- Job: holds a plate of equipment above the ballast slab of a battery glazing machine. Four carry a 5 mm shelf of electrical gear; four carry an 8 mm bridge with a 16 kg hydraulic valve bank.
- Below: the flat top of a 40 mm steel slab.
- Above: the plate's underside, 259 mm over the slab. Each plate has a 9 mm hole over the post's centre, for an M8 screw 16 mm long (shelf) or 20 mm long (bridge).
- Room at the bridge: a strip 22 mm wide between the battery frame and the slab's edge.
- Load: the weight above, and 200 N sideways on the bridge when someone works the hand levers, shared by four.
- Indoors under a hood, with some damp.
- 320 a year, all alike.

The 22 mm strip settles the size: 20 mm round bar, sawn to 259 mm. S235 is enough. The levers put 50 N on each post, so its foot sees 50 × 259 / 785 = 16 MPa and its top moves under 0.2 mm.

The lower end stays plain and is welded to the slab, so nothing has to be reached from below later. The upper end has an M8 thread, 16 mm deep. The shelf's screw enters 11 mm and the bridge's 12 mm, so neither bottoms and one post serves both plates. With 320 a year, one length and one drilling jig matter more than trimming steel from the shelf's four.

CAD program (FreeCAD, mm):

```python
"""Shelf post, drawn at its height in the machine: z = 240 is the slab's top, z = 499 the plate's underside."""

import FreeCAD as App
import Part
from FreeCAD import Vector

PITCH = {3: 0.5, 4: 0.7, 5: 0.8, 6: 1, 8: 1.25, 10: 1.5, 12: 1.75, 16: 2, 20: 2.5}
TUB_LOW = 190
TUB_T = 10
FLOOR_Z = TUB_LOW + TUB_T
SLAB_T = 40
SLAB_Z = FLOOR_Z + SLAB_T
SHELF_Z = 499


def blind(level, d, depth):
    """Tapped hole that ends in the drill's point."""
    core, deep = (d - PITCH[d]) / 2, depth + 3 * PITCH[d]
    thread = Part.makeCylinder(d / 2, depth, Vector(0, 0, level - depth))
    drill = Part.makeCylinder(core, deep, Vector(0, 0, level - deep))
    tip = Part.makeCone(0, core, 0.6 * core, Vector(0, 0, level - deep - 0.6 * core))
    return thread.multiFuse([drill, tip]).removeSplitter()


def make_shelf_post():
    post = Part.makeCylinder(20 / 2, SHELF_Z - SLAB_Z, Vector(0, 0, SLAB_Z))
    return post.cut(blind(SHELF_Z, 8, 16))


result = make_shelf_post()
Part.show(result)
```
